Air leaves a robot vacuum's removable dust bin through a side outlet and enters a fixed duct; this part seals the joint against up to 20 kPa of suction. Heights are from the deck, widths from the common centre line. The bin's outlet is 25 mm wide, from 8 to 48 mm high. The duct's mouth is 27 mm wide between 2 mm walls, from a sill at 9 mm to a roof at 50 mm. Bin and duct stand 3.0 mm apart, and both faces lean 0.6° toward the duct's side as they rise. The owner lifts the bin straight out and slides it back in, so the part stays on the duct. One per robot, 300,000 a year.

The bin slides past this joint, so it needs something soft that fills 3.0 mm. Foam 4 mm thick is squeezed by 1.0 mm there, and since the faces lean, the bin presses it fully only at the end of its travel. The lean gives little relief, though: over the ring's 52 mm it comes to 52 × tan 0.6° = 0.5 mm, so the bin's lower edge already bites 0.5 mm into the foam at the top and rubs it all the way down. The foam therefore needs a smooth skin on the bin's side.

The ring measures 33 × 52 mm outside and 23 × 38 mm inside. The hole is 1 mm smaller than the bin's outlet on every side, so foam backs the outlet's whole edge. The lower bar is 9 mm high and covers the duct's sill, which gives it a broad glue face. The side bars and the top bar are 5 mm wide. The ring's top edge lies at 52 mm, level with the top of the duct's roof, so the top bar is glued to the roof's full 2 mm, as much as the side bars have on the duct's walls; a ring that ended at 51 mm would have only 1 mm there. The top bar's other 3 mm hang over the mouth, where the suction and the sliding bin can peel it off. So before the die is made, rings cut by knife must be tried on a duct, with the bin slid in and out many times and the suction at 20 kPa; if the top bar peels, the duct's roof needs a lip behind it, as the sill backs the lower bar.

It is a flat shape, so a steel-rule die cuts it from sheet.

The model, in build123d:

```python
"""Filter seal, lying flat. X runs across its width, with the common centre line at 57.5; Y is the height, with the deck at 28; Z runs from the bin's side at 0 to the glued side at 4."""

import math
from build123d import *

DRAFT = 0.6
DECK_TOP = 28
OUTLET_Y = (45, 70)
OUTLET_Z = (36, 76)


def outline(*corners):
    """Straight sides through corners (x, y), or (x, y, radius) where one is rounded."""
    face = Face(Wire.make_polygon([c[:2] for c in corners]))
    for corner in (c for c in corners if len(c) > 2 and c[2]):
        face = face.fillet_2d(corner[2], [face.vertices().sort_by_distance(corner[:2])[0]])
    return face if face.normal_at().Z > 0 else -face


def rect(xs, ys, r=0):
    return outline((xs[0], ys[0], r), (xs[1], ys[0], r), (xs[1], ys[1], r), (xs[0], ys[1], r))


def wider(ends, by):
    return min(ends) - by, max(ends) + by


def drawn(sketch, start, end, along="Z", draft=DRAFT):
    plane, sense = {"X": (Plane.YZ, 1), "Y": (Plane.XZ, -1), "Z": (Plane.XY, 1)}[along]
    base, way = plane.offset(sense * start), plane.z_dir * math.copysign(1, sense * (end - start))
    solids = []
    for face in (f for s in (sketch if isinstance(sketch, list) else [sketch]) for f in s.faces()):
        prism = extrude(base * face, abs(end - start), dir=way, mode=Mode.PRIVATE).solid()
        walls = [f for f in prism.faces() if abs(f.normal_at().dot(way)) < 0.5]
        solids.append(prism.draft(walls, Plane(base.origin, z_dir=way), draft) if draft else prism)
    return solids


def pad(sketch, start, end, along="Z", draft=DRAFT):
    add(drawn(sketch, start, end, along, draft))


def plate(sketch, start, end, along="Z"):
    pad(sketch, start, end, along, 0)


# The ring's top edge is level with the top of the duct's roof
FILTER_SEAL, FILTER_SEAL_T = [(wider(OUTLET_Y, 4), (DECK_TOP, OUTLET_Z[1] + 4)), (wider(OUTLET_Y, -1), wider(OUTLET_Z, -1))], 4

with BuildPart() as seal:
    plate(rect(*FILTER_SEAL[0], 2) - rect(*FILTER_SEAL[1], 2), 0, FILTER_SEAL_T)

result = seal.part
```
